A two-bowl lunch carrier stands in a cradle. This part runs under the stack and up two opposite sides, and ties the base to a bridge over the lid. Heights are from the table, distances from the stack's axis.

- Bowl: wall radius 69.2 mm, rims 70 mm, lid 70.5 mm. All must lift straight out when open.
- Shut, one side holds a hinge bar of 2.5 mm wire at 75.5 mm out and 125 mm up. The bar's side wires are 15.9 mm apart inside.
- Shut, the other side holds a latch lever on a 6 mm sleeve, 15 mm long, at 79 mm out and 106 mm up.
- The lever's end must be stopped 6.5 mm inboard of that sleeve's axis and 25 mm below it.
- The latch pulls up with 45 to 60 N.
- Opened and shut daily; washed at 70 °C.
- 100,000 a year.

The sides must stand close when shut and clear a 141 mm lid when open. I let the part spring instead of adding joints: one U of 301 spring strip, 14.3 × 0.8 mm, with uprights leaning out 14° and 23°. Closing turns the latch side 21.8° over 86 mm, about 193,000 × 0.8 × 0.38 / 86 = 680 MPa at the root, which soft stainless would not survive without set.

The uprights start at 69.3 mm, 0.1 mm off the bowl. The strip former bends across the grain, nowhere tighter than 3.2 mm inside, four thicknesses. That makes the eye's bore 6.4 mm, loose on the hinge bar, and the knuckle's 6.4 mm, a turning fit on the sleeve.

The latch end folds back on itself and is held by two spot welds. Its tail runs 11 mm past the head's bend, where it doubles the strip and stops the lever.

The part in FreeCAD (millimetres):

```python
"""Main strap."""

import FreeCAD as App
import Part
from FreeCAD import Vector
from math import copysign, cos, radians, sin, tan

WELD_D = 1.6
WELD_DENT = 0.08
STRAP_T, STRAP_W, CRADLE_R, KNEE_Z, KNEE_R = 0.8, 14.3, 69.3, 21, 70
CURL_R = 4 * STRAP_T  # corners, eye and knuckle: spring strip bends round 4 thicknesses
HINGE_LEAN, HINGE_ARM, EYE_CURL = 14, 104, 315  # the eye stands lower than the lid's crown, so both feet of the bridge press
LATCH_LEAN, LATCH_ARM, HEAD_LEAN, HEAD_R, HEAD_L = 23, 69, 13, 12, 15
KNUCKLE_WRAP, LAP_GAP, LAP_WELDS = 60, 0.04, (9, 13.5)
LAP_TAIL = 11  # the fold runs on past the head's bend, stiffens it, and is the lever's stop


def reach(place, runs, t):
    """Where the runs end, and the way that they point there."""
    for run in runs:
        if isinstance(run, tuple):
            angle, radius = run
            centre = Vector(0, copysign(radius + t / 2, angle), 0)
            place = place * App.Placement(Vector(), App.Rotation(Vector(0, 0, 1), angle), centre)
        else:
            place = place * App.Placement(Vector(run, 0, 0), App.Rotation())
    return place


def point(place, shift):
    """The point that lies shift to the left of the sheet's middle."""
    return place.multVec(Vector(0, shift, 0))


def side(start, run, end, t, shift):
    """Draw one run's side on to end, shift to the left of the sheet's middle."""
    if isinstance(run, tuple):
        middle = reach(start, [(run[0] / 2, run[1])], t)
        return Part.Arc(point(start, shift), point(middle, shift), point(end, shift)).toShape()
    return Part.LineSegment(point(start, shift), point(end, shift)).toShape()


def section(place, runs, t):
    places = [reach(place, runs[:n], t) for n in range(len(runs) + 1)]
    legs = list(zip(places, runs, places[1:]))
    outline = [side(start, run, end, t, t / 2) for start, run, end in legs]
    outline.append(Part.LineSegment(point(places[-1], t / 2), point(places[-1], -t / 2)).toShape())
    outline += [side(start, run, end, t, -t / 2) for start, run, end in reversed(legs)]
    outline.append(Part.LineSegment(point(place, -t / 2), point(place, t / 2)).toShape())
    return Part.Face(Part.Wire(outline))


def upright(lean, arm):
    """Half the cradle's base and one upright, which leans outward from its knee and is its own spring."""
    curve = (KNEE_R + STRAP_T / 2) * tan(radians(lean / 2))
    return [CRADLE_R - CURL_R, (90, CURL_R), KNEE_Z - STRAP_T - CURL_R - curve, (-lean, KNEE_R), arm - curve]


STRAP_START = App.Placement(Vector(0, 0, STRAP_T / 2), App.Rotation(Vector(1, 0, 0), 90))
HINGE_SIDE = upright(HINGE_LEAN, HINGE_ARM)
LATCH_SIDE = [*upright(LATCH_LEAN, LATCH_ARM), (-HEAD_LEAN, HEAD_R), HEAD_L]
HEAD_END = reach(STRAP_START, LATCH_SIDE, STRAP_T)
FOLD_SLOPE = (2 * CURL_R - LAP_GAP - (2 * CURL_R + STRAP_T) * (1 - cos(radians(KNUCKLE_WRAP)))) / sin(radians(KNUCKLE_WRAP))
KNUCKLE_FOLD = [(-180 - KNUCKLE_WRAP, CURL_R), FOLD_SLOPE, (KNUCKLE_WRAP, CURL_R)]
KNUCKLE_X = point(reach(App.Placement(), KNUCKLE_FOLD, STRAP_T), 0).x
FOLD = [*KNUCKLE_FOLD, HEAD_L + KNUCKLE_X, (HEAD_LEAN, HEAD_R - STRAP_T - LAP_GAP), LAP_TAIL]
EYE = (-EYE_CURL, CURL_R)

edge = Vector(0, -STRAP_W / 2, 0)
width = Vector(0, STRAP_W, 0)
hinge = section(STRAP_START, [*HINGE_SIDE, EYE], STRAP_T).translated(edge).extrude(width)
hinge = hinge.mirror(Vector(0, 0, 0), Vector(1, 0, 0))
latch = section(STRAP_START, LATCH_SIDE + FOLD, STRAP_T).translated(edge).extrude(width)

# marks of the spot welds that hold the fold shut
dents = [
    Part.makeCylinder(
        WELD_D / 2,
        2 * WELD_DENT,
        HEAD_END.multVec(Vector(-x, STRAP_T / 2 - WELD_DENT, 0)),
        HEAD_END.Rotation.multVec(Vector(0, 1, 0)),
    )
    for x in LAP_WELDS
]

result = hinge.fuse(latch).cut(dents).removeSplitter()
Part.show(result)
```
